A small circuit board smooths the signals from two skin electrodes. It rides in the wearer's forearm socket and needs a housing, whose lid is a separate part.

- Board: 39.4 × 19.4 × 1 mm, with a 4.4 mm square notch in each corner. Solder joints need 0.8 mm under it, parts and plugs 3.5 mm above it.
- A plug enters at the middle of each short side, just above the board; allow 8.5 mm of width.
- Lid: flat, 43 × 23 mm, held by four M2 screws on a 37 × 17 mm rectangle. They reach 4 mm below its underside. Ribs under the lid press on the board's long edges.
- It must survive opening for repair several times.
- Sweat and knocks; it lies close to the arm, so it should be thin and without sharp corners.
- 150 a year.

At 150 a year a mould isn't worth its price, so the case is sintered in PA12, which is tough enough for knocks. It matches the lid at 43 × 23 mm and is 7 mm high, with corners rounded to 2.5 mm. The outer edge round its base has a 1 mm radius, because a square one could dig into the arm.

The walls are 1.5 mm and leave the board 0.3 mm a side. It rests on a ledge 1.2 mm wide, 2.2 mm above the base. Under it the floor is 1.3 mm thick, which leaves 0.9 mm for solder joints. Above it 3.8 mm remain for parts.

The board's notches leave room for four solid corners. Each has a 3 mm hole, 5.5 mm deep, for a heat-set M2 brass insert, because screws driven straight into nylon would strip after a few openings.

Windows 8.6 mm wide in both short sides are open at the top, so the board drops in with its plugs in place. They are then sealed round the plugs with silicone. If the joint under the lid were left dry, sweat would creep in between the two flat faces. A thin bead of the same silicone therefore goes on the case's rim before the lid is screwed down, and passes the four screw holes on their inner side, where the corners leave 1.4 mm for it, or sweat would get in along the screws; it peels off the nylon at a repair, and is then laid afresh.

The part in FreeCAD (millimetres):

```python
"""Module case."""

import FreeCAD as App
import Part
from FreeCAD import Vector

BOARD_T = 1
MODULE = (43, 23, 9)
MODULE_WALL, LID_T, LID_SCREWS = 1.5, 2, (37, 17)
SIGNAL_BOARD_Z = 2.2


def block(x, y, z):
    """A box between pairs of coordinates."""
    return Part.makeBox(x[1] - x[0], y[1] - y[0], z[1] - z[0], Vector(x[0], y[0], z[0]))


def both(width):
    return -width / 2, width / 2


def rounded_block(length, width, z, radius):
    """A centred box with rounded upright edges."""
    box = block(both(length), both(width), z)
    upright = [e for e in box.Edges if e.BoundBox.ZLength > (z[1] - z[0]) / 2]
    return box.makeFillet(radius, upright)


def grid(x, y):
    """The four corners of a centred rectangle."""
    return [Vector(i * x / 2, j * y / 2, 0) for i in (-1, 1) for j in (-1, 1)]


length, width, height = MODULE
top = height - LID_T

# its rim gets a bead of RTV silicone under the lid, inside the screw holes
case = rounded_block(length, width, (0, top), 2.5)
case = case.makeFillet(1, [e for e in case.Edges if e.BoundBox.ZMax < 0.01])  # no sharp edge against the arm

for floor, ledge in ((SIGNAL_BOARD_Z, 0), (MODULE_WALL - 0.2, 1.2)):
    pocket = block(
        both(length - 2 * (MODULE_WALL + ledge)),
        both(width - 2 * (MODULE_WALL + ledge)),
        (floor, floor + height),
    )
    post = rounded_block(11.8, 11.8, (0, 2 * height), 2)
    for corner in grid(length, width):
        pocket = pocket.cut(post.translated(corner))
    case = case.cut(pocket)

# windows for the plugs, sealed round them with RTV silicone
case = case.cut(block((-length, length), both(8.6), (SIGNAL_BOARD_Z + BOARD_T - 0.3, height)))

for screw in grid(*LID_SCREWS):
    case = case.cut(Part.makeCylinder(1.5, 5.5, screw + Vector(0, 0, top - 5.5)))

result = case.removeSplitter()
Part.show(result)
```
